- A see-through window in the chest of a toy robot, lit from behind by a 3 mm lamp on its centre.
- Datum: centre of the opening, x sideways, z up.
- The opening is an ellipse, 22 wide and 8 high. The body wall and its trim are together 2.8 mm thick and bulge gently forward.
- Two plastic pegs, 2.4 mm thick, come through the wall from the front at x = ±10, z = −6. Their ends can be melted over.
- Two screw bosses, 4.6 mm across, stand behind the wall at x = ±9, z = +5.2.
- A child may press on it or try to pick it out; the toy falls from tables.
- 200,000 a year.

A child can pick at the window only from outside, so it goes in from behind and has a flange wider than the opening. Polycarbonate stays clear and does not splinter in a fall. At this volume it is injection moulded, and a smoke tint hides the lamp when it is off.

The pane is an ellipse of about 21.7 by 7.7 mm at its root, which leaves a small gap all round, and it stands 0.6 mm proud of the chest. It is hollowed from behind to about 1.2 mm, like the flange, so the thickness stays even and the surface does not sink.

The flange is 27 mm wide but not centred. It reaches 8.8 mm down, to take in the two pegs, and only 2.2 mm up, because the screw bosses begin at 2.9 mm. Round each 2.5 mm peg hole a flat pad gives the melted head an even seat on the curved flange.

The model, in CadQuery:

```python
"""Chest window. The origin lies on the floor under the middle of the toy, which faces -y; the centre of the opening is at x = 0, z = 100.4."""

import math
import cadquery as cq

WALL = 1.5
BOSS_DRAFT = 0.7
PIN_DRAFT = 0.6
GAP = 0.15  # the pane is narrower and lower than the opening by this, and by its draft
NEAR = 20  # behind the front skins
FAR = 45  # beyond every skin
PEG_HOLE_D = 2.5
STAKE_HEAD_D = 4.2
# height, half width, front depth, fullness
TORSO = [
    (40.5, 10, 10.5, 2.2), (43, 15.5, 16, 2.2), (47, 21.5, 20.2, 2.3), (52, 30, 22.8, 2.6), (57, 36.2, 24.6, 2.8), (63, 38.3, 26, 2.8), (71, 35.8, 27.2, 2.65),
    (81, 33.4, 28.1, 2.6), (94, 36.2, 30, 2.7), (107, 39, 31.1, 2.7), (116, 37, 29, 2.65), (123, 31.2, 24.7, 2.45), (127, 25.2, 21.2, 2.2), (129.3, 19.6, 18.7, 2)]
FLANGE = 1.2
TRIM_SINK = 1.3
WINDOW_Z, WINDOW_W, WINDOW_H, WINDOW_RISE = 100.4, 22, 8, 0.6
WINDOW_FLANGE = [(13.5, 102.6, 2), (13.5, 91.6, 3)]  # the right corners: x, z, radius
WINDOW_STAKES = [(10, 94.4), (-10, 94.4)]
STAKE_Y = -24.4


def slope(angle):
    return math.tan(math.radians(angle))


def running(lengths):
    """The distance from the start to each joint of a chain of lengths."""
    return [sum(lengths[:k]) for k in range(len(lengths) + 1)]


def passed(marks, s):
    """How many of the rising marks lie at or before s."""
    return sum(mark <= s for mark in marks)


def flowing(rows, count):
    """Rows at even steps, on cubic splines through the given ones."""
    steps = [math.hypot(b[0] - a[0], max(abs(v - u) for u, v in zip(a[1:3], b[1:3]))) for a, b in zip(rows, rows[1:])]
    rates = [[(v - u) / h for u, v in zip(a, b)] for a, b, h in zip(rows, rows[1:], steps)]
    slopes = [rates[0], *rates]
    for _ in range(30):
        inner = [[(3 * (h * p + g * q) - h * u - g * v) / (2 * (g + h)) for p, q, u, v in zip(rates[k], rates[k + 1], slopes[k], slopes[k + 2])] for k, (g, h) in enumerate(zip(steps, steps[1:]))]
        slopes = [[(3 * p - u) / 2 for p, u in zip(rates[0], inner[0])], *inner, [(3 * p - u) / 2 for p, u in zip(rates[-1], inner[-1])]]
    starts, out = running(steps), []
    for i in range(count):
        s = i * starts[-1] / (count - 1)
        k = min(passed(starts, s), len(steps)) - 1
        t, h = (s - starts[k]) / steps[k], steps[k]
        out.append([(1 + 2 * t) * (1 - t) ** 2 * a + t * (1 - t) ** 2 * h * p + t * t * (3 - 2 * t) * b + t * t * (t - 1) * h * q for a, b, p, q in zip(rows[k], rows[k + 1], slopes[k], slopes[k + 1])])
    return out


def inset_rows(rows, inset, ends, count):
    """The rows of a skin that lies inset inside the given one; ends: how far its bottom and top move in."""
    fine = flowing(rows, 1500)
    low, high, heights, way, out = rows[0][0], rows[-1][0], [r[0] for r in fine], math.copysign(1, inset), []
    for row in flowing(rows, count):
        z = row[0] + ends[0] - sum(ends) * (row[0] - low) / (high - low)
        at = min(max(z, low), high)
        here = fine[max(min(passed(heights, at), len(fine)) - 1, 0)]
        near = [(r, math.sqrt(inset ** 2 - (r[0] - at) ** 2)) for r in fine if abs(r[0] - at) < abs(inset)] or [(row, 0)]
        out.append((z, *(way * min(way * r[k] - reach for r, reach in near) for k in (1, 2)), here[3]))
    return out


def arch(a, b, depth, fullness, lean):
    """Half a superellipse on the chord from a to b, depth along Y, leaning in from the chord for draft."""
    middle, half, bulge = (a + b) * 0.5, (a - b) * 0.5, cq.Vector(0, depth, 0)
    lean = lean * abs(depth) / half.Length
    turns = [k * math.pi / 100 for k in range(101)]
    rise = [math.sin(t) ** (2 / fullness) if 0 < k < 100 else 0 for k, t in enumerate(turns)]
    fine = [middle + half * ((1 - lean * r) * math.copysign(abs(math.cos(t)) ** (2 / fullness), math.cos(t))) + bulge * r for t, r in zip(turns, rise)]
    run = running([(q - p).Length for p, q in zip(fine, fine[1:])])
    spots = [(passed(run, s) - 1, s) for s in (run[-1] * k / 12 for k in range(1, 12))]
    points = [a, *(fine[i] + (fine[i + 1] - fine[i]) * ((s - run[i]) / (run[i + 1] - run[i])) for i, s in spots), b]
    ways = [(bulge * way - half * lean).normalized() * (run[-1] / 12) for way in (1, -1)]
    return cq.Edge.makeSpline(points, tangents=ways, parameters=list(range(13)), scale=False)


def torso_skin(inset):
    """A smooth solid: the front half of the torso. When inset, it reaches past the seam."""
    sections, past = [], 0.2 * max(inset, 0)
    for z, w, front, fullness in inset_rows(TORSO, inset, (inset, -0.1 * inset), 26):
        a, b = cq.Vector(w, past, z), cq.Vector(-w, past, z)
        sections.append(cq.Wire.assembleEdges([arch(a, b, -front - past, fullness, slope(2)), cq.Edge.makeLine(a, b)]))
    return cq.Solid.makeLoft(sections)


def oval(width, height):
    """An ellipse along Y that narrows by draft."""
    length = FAR - NEAR
    less = length * slope(BOSS_DRAFT)
    return (
        cq.Workplane("XZ", origin=(0, -NEAR, WINDOW_Z))
        .ellipse(width / 2, height / 2)
        .workplane(offset=length)
        .ellipse(width / 2 - less, height / 2 - less)
        .loft(ruled=True)
    )


STAKED = WALL + TRIM_SINK

back = STAKED + 0.03
(side, top, top_radius), (_, bottom, bottom_radius) = WINDOW_FLANGE

pane = oval(WINDOW_W - GAP, WINDOW_H - GAP).intersect(torso_skin(-WINDOW_RISE))
flange = (
    cq.Workplane("XZ", origin=(0, -NEAR, 0))
    .center(0, (top + bottom) / 2)
    .rect(2 * side, top - bottom)
    .extrude(FAR - NEAR)
    .edges("|Y and >Z")
    .fillet(top_radius)
    .edges("|Y and <Z")
    .fillet(bottom_radius)
    .intersect(torso_skin(back))
)
hollow = oval(WINDOW_W - GAP - 2 * FLANGE, WINDOW_H - GAP - 2 * FLANGE).intersect(torso_skin(TRIM_SINK / 2))
window = pane.union(flange).cut(torso_skin(back + FLANGE)).cut(hollow)

heads = (
    cq.Workplane("XZ", origin=(0, STAKE_Y, 0))
    .pushPoints(WINDOW_STAKES)
    .circle((STAKE_HEAD_D + 0.4) / 2)
    .extrude(FAR + STAKE_Y)
    .intersect(torso_skin(back + FLANGE / 2))
)
window = window.union(heads)

for x, z in WINDOW_STAKES:
    start = STAKE_Y + 0.5
    length = FAR + start
    hole = cq.Solid.makeCone(
        PEG_HOLE_D / 2, PEG_HOLE_D / 2 + length * slope(PIN_DRAFT), length, cq.Vector(x, start, z), cq.Vector(0, -1, 0)
    )
    window = window.cut(hole)

result = window
```
